Each end of a motor's stator needs a part that guides and insulates the end turns; 2,000 are needed a year, the same for both ends. From the axis, the stator has a 16.8 mm bore and six 4 mm teeth with winding room from 9.1 to 13.5 mm, slot mouths of 2.6 mm, 1.6 mm holes at radius 14.4 every 120°, and 2.1 mm grooves from radius 15 outward midway between them. One groove takes a 2 mm key that stands in the housing; the front end must pass its tip, 15.2 mm from the axis. Film liners 0.2 mm thick stand 0.8 mm out of the slots. Each tooth takes 13 turns of 0.8 mm wire in up to four layers, at up to 130 °C. The front end must pass a 31 mm bore and has 9 mm of depth; after the first 2.7 mm, the room is a ring from 15.6 to 30.8 mm across, round a bearing's boss. At the rear, a solder cup of 1.8 mm bore needs support at radius 14.3, midway between two teeth.

Wire tension and 130 °C call for a stiff, warm-running plastic, so I mould it in PA6-GF30. A 1 mm plate covers yoke and teeth, with windows that take the liners' ends.

Each tooth gets a half-round crown of 2.2 mm radius, so the wire never bends over a sharp corner. Cheeks 5.5 mm high stand inside and outside the coil and keep its layers from sliding off. A 1 mm slit in each outer cheek takes the coil's start. The cheeks have 0.5° of draft.

Three 1.4 mm pegs locate it on the stack. A post 1.65 mm across holds the solder cup; on the front end it is simply unused. The rim is 30.6 mm across, with a flat at radius 14.9 for the gate, so that the gate's stub still passes the 31 mm bore.

CAD program (FreeCAD, mm):

```python
"""Insulator."""

import math
import FreeCAD as App
import Part
from FreeCAD import Vector

BREAK = 0.2  # chamfer of the post's and the pegs' tips
KEY_D = 2
KEY_ANGLE = 180
KEY_PLAY = 0.1
TEETH = 6
STATOR_BORE = 16.8
TOOTH_W = 4
SHOE_BACK, YOKE_FACE = 9.1, 13.5  # from the axis, along a tooth
SLOT_FLOOR = 13.9  # from the axis, along a slot
SLOT_MOUTH, SLOT_CORNER_R = 2.6, 0.2
PEG_R = 14.4
PEG_D = 1.4
PEG_L = 1.5
PEGS = 3
GROOVE_R, GROOVE_REACH = 15, 1.3  # floor of the key grooves, which lie behind the teeth that have no peg
LINER_T = 0.2
LINER_PLAY = 0.05
INSULATOR_D, INSULATOR_T = 30.6, 1
GATE_FLAT_R, GATE_ANGLE = 14.9, 90  # a flat on the rim: the gate's stub passes the 31 mm bore
CHEEK_T, CHEEK_H, CHEEK_W, SLIT_W = 0.9, 5.5, 9.2, 1  # walls that hold the end turns' layers; the coil's start lies in a slit of the outer one
DRAFT, CHEEK_ROOT_R = 0.5, 0.2
CUP_BORE = 1.8
STAR_R, STAR_ANGLE, POST_H, POST_PLAY = 14.3, 330, 2, 0.15  # the star point's cup stands on a post
HALF_PITCH = 180 / TEETH
TOOTH_ANGLES = [2 * HALF_PITCH * k for k in range(TEETH)]
POST_D = CUP_BORE - POST_PLAY
Z = Vector(0, 0, 1)


def polar(r, angle):
    return r * math.cos(math.radians(angle)), r * math.sin(math.radians(angle))


def spot(r, angle, z):
    return Vector(*polar(r, angle), z)


def turned(shape, angle):
    return shape.rotated(Vector(0, 0, 0), Z, angle)


def around(shape, count):
    """Copies of the shape, evenly spaced about the axis."""
    return [turned(shape, 360 / count * k) for k in range(count)]


def rims(part, d, z):
    """The round edges of diameter d at height z."""
    return [e for e in part.Edges if isinstance(e.Curve, Part.Circle) and abs(2 * e.Curve.Radius - d) < 1e-3 and abs(e.Curve.Center.z - z) < 1e-3]


def polygon(corners):
    return Part.Face(Part.makePolygon(corners + corners[:1]))


def slot_wall(inset=0):
    """Corners of one slot's wall from shoe to shoe; the slot follows the tooth on +x. inset moves the wall into the slot."""
    sin, cos = math.sin(math.radians(HALF_PITCH)), math.cos(math.radians(HALF_PITCH))
    shoe, yoke, side = SHOE_BACK + inset, YOKE_FACE - inset, TOOTH_W / 2 + inset
    half = [(shoe, (shoe * sin - SLOT_MOUTH / 2) / cos), (shoe, side), (yoke, side), (yoke, (SLOT_FLOOR - inset - yoke * cos) / sin)]
    pitch = App.Rotation(Z, 2 * HALF_PITCH)
    return [Vector(u, v, 0) for u, v in half] + [pitch.multVec(Vector(u, -v, 0)) for u, v in half[::-1]]


def slots(inset=0):
    """All slots with their mouths, which run into the bore."""
    wall, inward = slot_wall(inset), spot(-STATOR_BORE / 4, HALF_PITCH, 0)
    slot = polygon([wall[0] + inward] + wall + [wall[-1] + inward])
    return around(slot.extrude(Vector(0, 0, INSULATOR_T)), TEETH)


def key_grooves():
    """The grooves in which the keys lie."""
    width = KEY_D + KEY_PLAY
    groove = Part.makeBox(GROOVE_REACH, width, INSULATOR_T, Vector(GROOVE_R, -width / 2, 0))
    groove = groove.makeFillet(SLOT_CORNER_R, [e for e in groove.Edges if e.BoundBox.ZLength > INSULATOR_T / 2])
    return around(turned(groove, KEY_ANGLE), PEGS)


side, start, end = TOOTH_W / 2 + LINER_T, SHOE_BACK + LINER_T, YOKE_FACE - LINER_T
lean = CHEEK_H * math.tan(math.radians(DRAFT))


def inner_cheek(inset):
    """Corners of an inner cheek, which reaches into the bore."""
    sin, cos = math.sin(math.radians(HALF_PITCH)), math.cos(math.radians(HALF_PITCH))
    half = [(u, (u * sin - SLOT_MOUTH / 2 - inset) / cos) for u in (STATOR_BORE / 4, start - inset)]
    return [Vector(u, -v, 0) for u, v in half] + [Vector(u, v, 0) for u, v in half[::-1]]


def outer_cheek(low, high, inset):
    """Corners of the part of an outer cheek that spans low to high across the tooth."""
    u1, u2, v1, v2 = end + inset, end + CHEEK_T - inset, low + inset, high - inset
    return [Vector(u1, v1, 0), Vector(u2, v1, 0), Vector(u2, v2, 0), Vector(u1, v2, 0)]


def drafted(base, top):
    """A wall on the plate with flat sides between the corners of its base and those of its top."""
    base = [p + Vector(0, 0, INSULATOR_T) for p in base]
    top = [p + Vector(0, 0, INSULATOR_T + CHEEK_H) for p in top]
    sides = [[base[k - 1], base[k], top[k], top[k - 1]] for k in range(len(base))]
    return Part.makeSolid(Part.makeShell([polygon(corners) for corners in [base[::-1], top] + sides]))


# A plate over yoke and teeth; the liners' ends stand in its windows
insulator = Part.makeCylinder(INSULATOR_D / 2, INSULATOR_T)
insulator = insulator.cut(Part.makeCylinder(STATOR_BORE / 2, INSULATOR_T))
gate_flat = Part.makeBox(INSULATOR_D, INSULATOR_D, INSULATOR_T, Vector(GATE_FLAT_R, -INSULATOR_D / 2, 0))
insulator = insulator.cut(slots(-LINER_PLAY) + key_grooves() + [turned(gate_flat, GATE_ANGLE)]).removeSplitter()

# Cheeks inside and outside each coil, flush with the liners; the inner ones are as wide as the shoes
bore = Part.makeCone(STATOR_BORE / 2, STATOR_BORE / 2 + lean, CHEEK_H, Vector(0, 0, INSULATOR_T))
cheeks = around(drafted(inner_cheek(0), inner_cheek(lean)).cut(turned(bore, 180)), TEETH)
for low, high in ((-CHEEK_W / 2, side), (side + SLIT_W, CHEEK_W / 2)):
    cheeks += around(drafted(outer_cheek(low, high, 0), outer_cheek(low, high, lean)), TEETH)
insulator = insulator.multiFuse(cheeks).removeSplitter()
roots = [e for e in insulator.Edges if isinstance(e.Curve, Part.Line) and abs(e.CenterOfMass.z - INSULATOR_T) < 1e-3]
backs = [e for e in roots if any(abs(e.CenterOfMass.dot(spot(1, a, 0)) - end - CHEEK_T) < 1e-3 for a in TOOTH_ANGLES)]
insulator = insulator.makeFillet(CHEEK_ROOT_R, backs)

# A half-round crown on each tooth, for the wire; it covers the liners' ends
x = start - CHEEK_T / 2
left, right = Vector(x, -side, INSULATOR_T), Vector(x, side, INSULATOR_T)
arch = Part.Arc(left, Vector(x, 0, INSULATOR_T + side), right).toShape()
profile = Part.Face(Part.Wire([arch, Part.LineSegment(right, left).toShape()]))
crown = profile.extrude(Vector(end - start + CHEEK_T, 0, 0))
insulator = insulator.multiFuse(around(crown, TEETH)).removeSplitter()

# Post for the star point's cup, pegs into the stack
post = Part.makeCylinder(POST_D / 2, POST_H, spot(STAR_R, -STAR_ANGLE, INSULATOR_T))
peg = Part.makeCylinder(PEG_D / 2, PEG_L, Vector(PEG_R, 0, -PEG_L))
insulator = insulator.multiFuse([post] + around(peg, PEGS)).removeSplitter()
insulator = insulator.makeChamfer(BREAK, rims(insulator, POST_D, INSULATOR_T + POST_H) + rims(insulator, PEG_D, -PEG_L))

result = insulator
Part.show(result)
```
